Three screws in the handle of a pool cleaner sit at the bottom of round wells, and this part closes each well so that fingers feel a smooth grip. The well opens into a plain pocket, 8.4 mm across and about 4.9 mm deep at its middle, in a surface that slopes by up to 1 in 5. It must stay put while the handle is gripped wet, and nothing may stand proud of the surface. The pocket has no undercut or thread. Its floor is only a ledge round the mouth of the well, which is 7.5 to 7.7 mm across there. Sun and chlorinated water reach it all season. It is pressed in by hand on the assembly line, three to a cleaner, so 90,000 a year.

With a plain pocket to hold in, the plug has to grip by its own spring. I mould it in TPU, 8.7 mm across for a pocket of 8.4 mm, so it is squeezed all round. A barb 9.2 mm across, 2.6 mm above the inner end, presses harder and resists being drawn out.

The plug is a cap with a wall about 1.4 mm thick. Its top is 1.4 mm thick in the middle and 0.9 mm over the edge of the hollow. The hollow lets the wall give as it goes in, and keeps the section thin so the top does not sink. Below the barb the end narrows to 8.3 mm, which starts it in the pocket by hand.

At 4.5 mm high it ends about 0.4 mm below the surface at the middle of the pocket. That holds while its end rests on the ledge, which it laps by 0.3 to 0.4 mm a side. An end 7.9 mm across would lap it by only 0.1 to 0.2 mm. A barb 1.4 mm up would squeeze that end in by up to about 0.4 mm, so a hard push could slip it off the ledge and sink the plug up to about 0.7 mm more, until its taper wedged in the well. That is why the barb stands 2.6 mm up and the end is 8.3 mm across. Little of the barb's squeeze reaches that far, and even half of it, 0.2 mm, would leave the plug on the ledge.

A flat top would not follow the slope, so at 1 in 5 one edge would stand about 0.5 mm proud. A slanted top would mend that, but each plug would then have to be turned to match. So the top is crowned instead, as a shallow cone that falls 0.7 mm from its middle to its rim all round. The rim lies 1.1 mm below the surface at the middle of the pocket; the surface itself falls about 0.9 mm on the low side, which leaves the rim about 0.2 mm under it. The price is a dimple about 2 mm deep at the rim on the high side, where a flat top would leave 1.3 mm. The mould parts at the barb, and a plain pin forms the hollow.

The model, in CadQuery:

```python
"""Plug."""

import cadquery as cq

PLUG_D, PLUG_H, PLUG_WALL, PLUG_GRIP, PLUG_BARB = 8.4, 4.5, 1.4, 0.15, (0.4, 2.6)  # the barb stands so far out and up
PLUG_CROWN = 0.7  # the top falls so far to its rim, to stay under the sloping surface whichever way the plug is turned

r, barb, crest = PLUG_D / 2 + PLUG_GRIP, PLUG_D / 2 + PLUG_BARB[0], PLUG_BARB[1]

result = (
    cq.Workplane("XZ")
    .polyline([
        (0, PLUG_H),
        (r, PLUG_H - PLUG_CROWN),
        (r, crest + 0.3),
        (barb, crest),
        (r - 0.2, 0),
        (r - PLUG_WALL, 0),
        (r - PLUG_WALL - 0.1, PLUG_H - PLUG_WALL),
        (0, PLUG_H - PLUG_WALL),
    ])
    .close()
    .revolve(360, (0, 0, 0), (0, 1, 0))
)
```
